- The floating plate of a camera gimbal: rubber dampers hold it from above, and the gimbal hangs underneath.
- Yearly need: 200.
- Datum: centre line, on the line through the rear dampers; y forward.
- Dampers: at x = ±32.5, y = 0 and 57, with 9 mm necks and 1.5 mm grooves.
- Gimbal hanger below: an 18 mm wide flange from y = −12.5 to 9.5, with M2.5 threads at x = ±5, y = −3 and 5.
- Control board above: 46 mm square, on spacers, centred at y = 32, with M2.5 holes on a 38 mm square.
- Motor leads, three to a side, pass up through the plate near x = ±15, y = 1.
- Sensor lead, 1.2 mm thick, passes up through the plate near the centre line at y = 34, then runs forward under the control board.
- Load: 13 N on landing, acting at about y = 28.

The damper grooves ask for 1.5 mm, so the question is where material may go. Phenolic laminate insulates under the control board, and routing cuts the whole outline and every opening in one setting.

The gimbal's weight acts 28 mm ahead of the rear dampers, so the front pair takes 13 × 28 / 57 = 6.4 N. That bends the plate between the hanger and the front.

I open a 26 × 24 mm window under the board to save mass and to let the sensor lead through. It leaves 30 mm of width. Just inside its rear edge the stress is 6.4 × 34 / 11.6 = 19 MPa, which laminate carries with a good margin.

Two slots, 13 × 7 mm, flank the hanger and let the motor leads rise with room to flex. They leave a tongue 23 mm wide, which carries the whole gimbal. At the front pair of hanger screws, 23 mm behind the load, the holes leave 17.2 mm of it, which sees up to 13 × 23 / 6.5 = 46 MPa. That is more than at the window, but laminate bears about 100 MPa in bending. Rounded ears keep 4 mm of material round each damper hole, and the sides draw in to 56 mm between them. All screw holes are 2.9 mm.

CAD program (build123d, mm):

```python
"""Damper plate. Forward is -y here, and the rear dampers lie at y = -111; z = 0 is the underside."""

from build123d import *

PLATE = 1.5
CLEAR = {2: 2.4, 2.5: 2.9, 3: 3.4}
DAMPER_X = 32.5
DAMPER_Y = (-168, -111)
DAMPER_NECK = 9
EAR_R = 8.5
GIMBAL_BOARD_Y = -143
GIMBAL_HOLES = 38
HANGER_BOLTS = [(x, y) for y in (-116, -108) for x in (-5, 5)]


def both_sides(points):
    return [(side * x, y) for side in (-1, 1) for x, y in points]


def square(pitch, y=0):
    return [(i * pitch / 2, y + j * pitch / 2) for j in (-1, 1) for i in (-1, 1)]


DAMPERS = both_sides([(DAMPER_X, y) for y in DAMPER_Y])


def rounded(points, radius):
    """A polygon with round corners; a third number in a point is that corner's own radius."""
    with BuildSketch() as shape:
        with BuildLine():
            Polyline(*[p[:2] for p in points], close=True)
        make_face()
        for own in sorted({p[2] if len(p) > 2 else radius for p in points}):
            corners = [Vector(p[:2]) for p in points if (p[2] if len(p) > 2 else radius) == own]
            fillet([v for v in shape.vertices() if any((Vector(v) - c).length < 1e-4 for c in corners)], own)
    face = shape.face()
    return face if face.normal_at().Z > 0 else -face


def outline(half, radius):
    """A plate's edge from its right half."""
    return rounded([*half, *[(-p[0], *p[1:]) for p in reversed(half)]], radius)


def damper_outline():
    (fore, aft), edge, waist = DAMPER_Y, DAMPER_X + EAR_R, 28
    ears = [[(edge, y - EAR_R, EAR_R - 0.5), (edge, y + EAR_R, EAR_R - 0.5)] for y in DAMPER_Y]
    with BuildSketch() as plan:
        add(outline([*ears[0], (waist, fore + EAR_R), (waist, aft - EAR_R), *ears[1]], 4))
        with Locations(*DAMPERS):
            Circle(DAMPER_NECK / 2, mode=Mode.SUBTRACT)
    return plan.sketch


with BuildPart() as plate:
    with BuildSketch():
        add(damper_outline())
        with Locations((0, GIMBAL_BOARD_Y)):
            RectangleRounded(26, 24, 5, mode=Mode.SUBTRACT)
        with Locations(*both_sides([(15, -112)])):
            SlotOverall(13, 7, rotation=90, mode=Mode.SUBTRACT)
    extrude(amount=PLATE)
    with Locations(*HANGER_BOLTS, *square(GIMBAL_HOLES, GIMBAL_BOARD_Y)):
        Hole(CLEAR[2.5] / 2)

result = plate.part
```
